Customers bolt their tools to this part, at the end of a 20 kg robot, so its outer face must follow ISO 9409-1-50-4-M6: a 63 mm rim, a 31.5 mm recess, four M6 threads on a 50 mm circle and a 6 mm pin hole. Behind it is a reducer output 62 mm across, with eight M4 threads, 6 mm deep, on 46 mm. The reducer's fixed case ends 3 mm below that output face. Its hollow shaft, 26 mm wide, stands 1 mm out of the face and spins fifty times as fast. The joint's peak torque is 56 N m. Its zero is set by a bridge with two 4 mm pins: one goes into the side of this part, in line with the pin hole and 2 mm in front of the output face, the other into the wrist, 48 mm farther back. Tools are changed often; 400 flanges a year.

Threads that are used often and a pin hole that must not wear ask for steel. The flange is round, so I turn it from C45 and blacken it.

The difficulty is two screw circles only 4 mm apart in diameter. I turn the eight M4 holes by 22.5° against the tool's threads and the pin. The 8 mm counterbores then keep 2.5 mm of steel to their neighbours. They are 5 mm deep, so the heads lie below the tool face.

The flange is 12 mm thick. Under the heads 7 mm remain, so M4 × 12 screws enter the output by 5 mm and stop short of the floor. The M6 threads run right through. At peak each tool screw takes 56 / (4 × 0.025) = 560 N.

At the back a 2 mm lip centres the flange on the 62 mm output and stays 1 mm clear of the case. A relief 29 mm wide and 2 mm deep frees the spinning shaft. For the zero pin I ream a 4 mm hole, 4 mm deep, into the side.

CAD program (FreeCAD, mm):

```python
"""Tool flange."""

import math
import FreeCAD as App
import Part
from FreeCAD import Vector

LEAD_IN = 0.5  # chamfer on bores and spigots
SMALL_ZERO_PIN = 4
CLEARANCE = {4: 4.5}
COUNTERBORE = {4: 8}
DRILL_POINT = 140

# strain wave reducer, size 20, hollow
PILOT = 74
OUT_D, OUT_PCD, OUT_COUNT, OUT_SCREW = 62, 46, 8, 4
BORE = 26

WAVE_SHAFT_PROUD = 1
RELIEF_PLAY, RELIEF_DEPTH = 3, WAVE_SHAFT_PROUD + 1  # the recess in which that shaft's end spins free

TOOL_FLANGE_T = 12
ISO_PCD, ISO_RIM, ISO_RECESS, ISO_PIN = 50, 63, 31.5, 6


def circle(z, pcd, count, start=0):
    """The points of a bolt circle."""
    angles = [math.radians(start + 360 * k / count) for k in range(count)]
    return [Vector(pcd / 2 * math.cos(a), pcd / 2 * math.sin(a), z) for a in angles]


def round_body(profile):
    """A round piece about Z, from corners (r, z)."""
    points = [Vector(r, 0, z) for r, z in profile]
    face = Part.Face(Part.makePolygon(points + points[:1]))
    return face.revolve(Vector(0, 0, 0), Vector(0, 0, 1), 360)


def reamed(d, depth):
    """The shape that a blind hole takes away, pointing down from the origin."""
    r = d / 2
    tip = depth + r / math.tan(math.radians(DRILL_POINT / 2))
    return round_body([(0, -tip), (r, -depth), (r, 0), (0, 0)])


# turned piece
pilot_r, rim_r, recess_r = PILOT / 2, ISO_RIM / 2, ISO_RECESS / 2
out_r, relief_r = OUT_D / 2, (BORE + RELIEF_PLAY) / 2
step = TOOL_FLANGE_T - 6
flange = round_body([
    (out_r + LEAD_IN, -2),
    (pilot_r - LEAD_IN, -2),
    (pilot_r, -2 + LEAD_IN),
    (pilot_r, step - LEAD_IN),
    (pilot_r - LEAD_IN, step),
    (rim_r, step),
    (rim_r, TOOL_FLANGE_T - LEAD_IN),
    (rim_r - LEAD_IN, TOOL_FLANGE_T),
    (recess_r + LEAD_IN, TOOL_FLANGE_T),
    (recess_r, TOOL_FLANGE_T - LEAD_IN),
    (recess_r, step),
    (0, step),
    (0, RELIEF_DEPTH),
    (relief_r, RELIEF_DEPTH),
    (relief_r, LEAD_IN),
    (relief_r + LEAD_IN, 0),
    (out_r, 0),
    (out_r, -2 + LEAD_IN),
])

# output: clearance holes, with screw heads bearing at z = 7
for p in circle(7, OUT_PCD, OUT_COUNT, 180 / OUT_COUNT):
    flange = flange.cut(Part.makeCylinder(COUNTERBORE[OUT_SCREW] / 2, TOOL_FLANGE_T - 7 + 1, p))
    flange = flange.cut(Part.makeCylinder(CLEARANCE[OUT_SCREW] / 2, 10, p - Vector(0, 0, 8)))

# tool: M6, tapped through
for p in circle(-1, ISO_PCD, 4, 45):
    flange = flange.cut(Part.makeCylinder(6 / 2, TOOL_FLANGE_T + 2, p))

# pin
pin = reamed(ISO_PIN, 8)
pin.Placement = App.Placement(Vector(ISO_PCD / 2, 0, TOOL_FLANGE_T), App.Rotation())
flange = flange.cut(pin)

# zero hole
zero_hole = reamed(SMALL_ZERO_PIN, 4)
zero_hole.Placement = App.Placement(Vector(PILOT / 2, 0, 2), App.Rotation(Vector(0, 1, 0), 90))
flange = flange.cut(zero_hole)

result = flange.removeSplitter()
Part.show(result)
```
